Sixty times a year we need a spigot that joins a 100 mm dust hose to the top of a router's dust shoe. The hose pushes on from above and is held by a band clip. It must not creep off as the head darts about; allow 50 N of pull in any direction.

The shoe's top is a 12 mm acetal plate, which you may bore and recess. Its underside must stay flat, because another part closes against it outside a 66 mm radius about the spigot's axis. Inside that radius is the open dust chamber, and screws can be reached from there before the shoe is closed.

Above the plate, a cover stands 62 mm behind the axis and a bracket passes 63 mm to one side, so hose and clip have little room. Wood chips and plastic swarf pass through at speed.

A round part in these numbers is turned, here from acetal tube, which wastes less than solid rod and resists the chips. The outside is 99.6 mm, so a 100 mm hose slips on over a 4 mm lead-in. Below that is a short bead, then a neck 97.6 mm across and 25 mm long. The clip draws the hose into the neck, and the bead keeps it from creeping off. The spigot stands 35 mm above the plate.

The bore is 92 mm, which leaves a 2.8 mm wall at the neck.

It is fitted from below. A flange 124 mm across and 5 mm thick lies in a recess in the plate, flush with the underside and inside the 132 mm chamber. A pull on the hose therefore draws the flange against the plate. Three 4.5 mm holes on a 113 mm circle take M4 screws that keep it in place.

The part in build123d (millimetres):

```python
"""Hose collar."""

import math
from build123d import *

UP = (0, 0, 1)
CUT = Mode.SUBTRACT
CLEAR = {3: 3.4, 4: 4.5, 5: 5.5, 6: 6.6, 8: 9, 10: 11}  # ISO 273, medium


def on_circle(d, angles):
    return [(round(d / 2 * math.cos(math.radians(a)), 3), round(d / 2 * math.sin(math.radians(a)), 3), 0) for a in angles]


SHOE_T = 12
COLLAR_D = 99.6
COLLAR_NECK = 97.6
COLLAR_BORE = 92
COLLAR_H = 35
COLLAR_FLANGE, COLLAR_SCREWS = (124, 5), on_circle(113, (90, 210, 330))


def rods(points, way, d, length, mode=Mode.ADD):
    with Locations(*[Plane(p, z_dir=way) for p in points]):
        Cylinder(d / 2, length, align=(Align.CENTER, Align.CENTER, Align.MIN), mode=mode)


def holes(points, way, d, depth):
    rods(points, way, d, depth, CUT)


def moved(points, x=0, y=0, z=0):
    return [(p[0] + x, p[1] + y, p[2] + z) for p in points]


def turned(profile):
    """A body of revolution about z, from (diameter, z) corners."""
    with BuildSketch(Plane.XZ) as section:
        Polygon(*[(d / 2, z) for d, z in profile], align=None)
    revolve(section.sketch, Axis.Z)


COLLAR_FOOT, COLLAR_SHOULDER = -SHOE_T, COLLAR_FLANGE[1] - SHOE_T
COLLAR_LEAD = [(COLLAR_D - 4, COLLAR_H), (COLLAR_D, COLLAR_H - 4)]
COLLAR_WAIST = [(COLLAR_D, COLLAR_H - 6), (COLLAR_NECK, COLLAR_H - 9), (COLLAR_NECK, 1), (COLLAR_D, 0)]
COLLAR_BASE = [(COLLAR_D, COLLAR_SHOULDER), (COLLAR_FLANGE[0], COLLAR_SHOULDER), (COLLAR_FLANGE[0], COLLAR_FOOT)]

with BuildPart() as collar:
    turned([(COLLAR_BORE, COLLAR_H), *COLLAR_LEAD, *COLLAR_WAIST, *COLLAR_BASE, (COLLAR_BORE, COLLAR_FOOT)])
    holes(moved(COLLAR_SCREWS, z=COLLAR_FOOT), UP, CLEAR[4], COLLAR_FLANGE[1])

result = collar.part
```
